Our reagent dispenser has a row of 30.5 mm holes in a 5 mm plate for 50 mL tubes, and one of them should also take a 1.5 mL tube, about 10.8 mm across under its rim. We need an adapter that is dropped in and lifted out by hand; the next tube stands 37 mm away, centre to centre, under a cap 34.5 mm across, and a loose plug with an 11 mm stem and a 13 mm head closes the small opening when it is not in use. It is wiped with 70 % ethanol, may have a hand leaning on it with 25 N, and is needed 300 times a year.

The adapter hangs by a flange, like the tube it replaces. Its spigot is 30.2 mm across, 0.15 mm a side under the hole, so it drops in freely and hardly rattles. At 7 mm long it passes right through the 5 mm plate, and a 1 mm chamfer leads it in.

The flange is 36 mm across and 8 mm high. It leaves 1.75 mm to the next tube's cap, and its seat of 287 mm² carries a 25 N lean at 0.09 MPa.

The through bore of 11.2 mm gives the small tube 0.2 mm a side. It sits 7 mm off centre, which still leaves 2.5 mm of wall in the spigot.

Acetal stands ethanol, needs no coating and cuts cleanly. The round body is turned from bar, and the off-centre bore follows on the mill. At 300 a year a mould would not pay.

The model, in CadQuery:

```python
"""Tube insert."""

import cadquery as cq

TUBE_HOLE = 30.5
INSERT_D = 36
INSERT_H = 8
INSERT_L = 7
PLUG_AT = (7, 0)
PLUG_D = 11.2

result = (
    cq.Workplane("XY")
    .circle(INSERT_D / 2)
    .extrude(INSERT_H)
    .union(cq.Workplane("XY").circle(TUBE_HOLE / 2 - 0.15).extrude(-INSERT_L))
    .faces("<Z or >Z")
    .edges()
    .chamfer(1)
    .faces(">Z")
    .workplane(origin=(0, 0, 0))
    .pushPoints([PLUG_AT])
    .hole(PLUG_D)
)
```
